Three of these hold a brake's fixed plate at its distance from the magnet's pole face, at a radius of 23 mm, each round an M3 screw that clamps the plate. Between plate and pole face lie a friction disc, 4 mm thick and 40 mm across, and a 4 mm steel armature, which must be free to move 0.2 mm. The armature slides along the spacers and passes its torque to them, about 19 N on each; the plate adds as much at its end. No magnetic flux may go round the gap through them. For 20,000 motors a year that makes 60,000.

The length is the whole point: 4 + 4 + 0.2 = 8.2 mm. Turning alone would spread too much against a gap of 0.2, so the tube is drilled and parted from bar, then ground to length.

Type 303 stainless steel is austenitic, so it carries practically no flux, and it machines freely.

The outside is 5 mm. At a radius of 23 mm that leaves 0.5 mm to the rim of the disc, and it gives the armature a smooth round guide. The 3.3 mm bore passes the M3 screw and leaves a wall of 0.85 mm. The two forces of 19 N are small, as the clamped screw holds the spacer at both ends.

CAD program (build123d, mm):

```python
"""Brake spacer."""

from build123d import *

BRAKE_GAP = 0.2
ARMATURE_T = 4
DISC_WEB = 2
LINING_T = 1
DISC_T = DISC_WEB + 2 * LINING_T
SPACER_D = 5
SPACER_BORE = 3.3
SPACER_L = DISC_T + ARMATURE_T + BRAKE_GAP
outside = SPACER_D
bore = SPACER_BORE
length = SPACER_L
edge = 0

with BuildPart() as ring:
    Cylinder(outside / 2, length, align=(Align.CENTER, Align.CENTER, Align.MIN))
    Hole(bore / 2)
    if edge:
        chamfer(ring.edges().filter_by(GeomType.CIRCLE), edge)

result = ring.part
```
